- Closes the equipment bay of an outdoor cleaning robot from below and carries its batteries and electrics. One per robot, 300 a year.
- Datum: bay centre; x sideways, y rearward, z up from the pan's inside floor.
- Side plates stand on the floor from x ±185 to ±193 and end at y ±277, their lower corners chamfered 3 mm, with M4 threads at x ±189, y ±50, ±150 and ±250. The tracks start at x ±202.5.
- Cross tubes in front and behind: inner faces at y ±277, undersides at z 28, with 3 mm foam strips below them, to be pressed to 2 mm.
- M4 screws from below: electrics plate at (±96, -235) and (±96, 15); battery stops at (±100, 44.3) and (±100, 245.7). M6 strap posts at (±136.7, 145).
- Front side: M16 cable gland at x -92, z 14; two skids, M4 screws at x ±60, z 9 and 18.
- Load: 7.2 kg of batteries; about 50 N on each skid when the robot tips over a gap.
- Spray gets in and must run out.

This is a shallow tray with many holes and no need of close fits, so I cut it from 2 mm 5052 and fold up the front and rear rims. That alloy bends at a 2 mm inside radius and stands the weather.

The sides stay flat, because the side plates close them. At 396 mm wide the pan covers both plates and stays 4.5 mm clear of the tracks. The rims rise to 26 mm above the inside floor, which presses the foam under the cross tubes from 3 to 2 mm. The front rim also gives the gland and the skids an upright face.

The rims stand 555 mm apart inside, which leaves 0.5 mm at each end of the side plates. The plates are 554 mm long, so with rims 554 mm apart, paint or a bend that comes out short would keep the pan from seating. The foam is wide enough for the rims to stand that far out.

The floor's screws pass through clearance holes from below, so the pan comes off with everything on it. An 8 mm drain near each corner, at (±179, ±271), lets water out whichever way the robot leans. Further in, at (±160, ±264), the holes would end 21 mm short of the side plates, and at a sideways lean of 20° a puddle up to 8 mm deep would stay along the lower plate. They would end 9.5 mm short of the rims, where about 3 mm would stay at the same lean forward or back. Where they are, they end 2 mm short of the plates and 2.5 mm short of the rims, which leaves less than 1 mm either way. So near the bends they may come out slightly oval, which does a drain no harm.

CAD program (CadQuery, mm):

```python
"""Floor pan. Here z = 0 is its underside, 2 mm below the inside floor; INNER_FOOT, PAN_Z, GLAND_Z and SKID_SCREW_ZS count from the ground."""

import cadquery as cq

SIDES = (1, -1)                       # left (+x), right (-x)
ENDS = (-1, 1)                        # front (-y), rear (+y)
SHEET = 2                             # thickness of the pan
CLEAR = {3: 3.4, 4: 4.5, 5: 5.5, 6: 6.6, 8: 9.0}
BODY_HALF = 302                       # half the length
TUBE_W = 25
BAY_HALF = BODY_HALF - TUBE_W         # half the length of a side plate
PLATE = 8                             # thickness of a side plate
INNER_X, OUTER_X = 185, 302           # faces of the side plates toward the middle
INNER_FOOT = 20
PLATE_XS = (INNER_X + PLATE / 2, OUTER_X + PLATE / 2)
PAN_HALF, PAN_RIM = 198, 28
RIM_PLAY = 0.5                        # between each rim and the ends of the side plates
DRAIN_D, DRAIN_AT = 8, (179, 271)                   # in each corner of the pan
SKID_X = 60
SKID_SCREW_ZS = (29, 38)
PAN_Z = INNER_FOOT - SHEET
PAN_SCREW_YS = (-250, -150, -50, 50, 150, 250)
TRAY_SCREWS = [(s * 96, y) for s in SIDES for y in (-235, 15)]
GLAND_X, GLAND_Z, GLAND_D = -92, 34, 16                       # cable gland in the pan's front rim
BATTERY_SIZE = (130, 190, 80)
BATTERY_Y = 145
STOP_BAR, PACK_PLAY = (240, 10, 15), 0.7
STOP_YS = [BATTERY_Y + e * (BATTERY_SIZE[1] / 2 + STOP_BAR[1] / 2 + PACK_PLAY) for e in ENDS]
STOP_SCREW_X = 100
STRAP_POST_D = 12
STRAP_POST_X = BATTERY_SIZE[0] + PACK_PLAY + STRAP_POST_D / 2
PAN_SCREWS = [(s * PLATE_XS[0], y) for s in SIDES for y in PAN_SCREW_YS]
STOP_SCREWS = [(s * STOP_SCREW_X, y) for y in STOP_YS for s in SIDES]
STRAP_POSTS = [(s * STRAP_POST_X, BATTERY_Y) for s in SIDES]
DRAINS = [(s * DRAIN_AT[0], e * DRAIN_AT[1]) for s in SIDES for e in ENDS]
SKID_SCREWS = [(s * SKID_X, z) for s in SIDES for z in SKID_SCREW_ZS]


def trough(half_width, height, radius):
    """A block along x, standing on z = 0, with its two long bottom edges rounded."""
    return (
        cq.Workplane("XY")
        .box(2 * PAN_HALF, 2 * half_width, height, centered=(True, True, False))
        .edges("|X and <Z")
        .fillet(radius)
    )


RIM_FACE = BAY_HALF + RIM_PLAY        # inside of each rim
GLAND_HOLE = GLAND_D + 0.3

pan = trough(RIM_FACE + SHEET, PAN_RIM, 2 * SHEET).cut(
    trough(RIM_FACE, PAN_RIM, SHEET).translate((0, 0, SHEET))
)

# holes in the floor
pan = (
    pan.copyWorkplane(cq.Workplane("XY"))
    .pushPoints(PAN_SCREWS + TRAY_SCREWS + STOP_SCREWS)
    .circle(CLEAR[4] / 2)
    .cutBlind(SHEET)
    .pushPoints(STRAP_POSTS)
    .circle(CLEAR[6] / 2)
    .cutBlind(SHEET)
    .pushPoints(DRAINS)
    .circle(DRAIN_D / 2)
    .cutBlind(SHEET)
)

# holes in the front rim
pan = (
    pan.copyWorkplane(cq.Workplane("XZ", origin=(0, -RIM_FACE, 0)))
    .pushPoints([(GLAND_X, GLAND_Z - PAN_Z)])
    .circle(GLAND_HOLE / 2)
    .cutBlind(SHEET)
    .pushPoints([(x, z - PAN_Z) for x, z in SKID_SCREWS])
    .circle(CLEAR[4] / 2)
    .cutBlind(SHEET)
)

result = pan
```
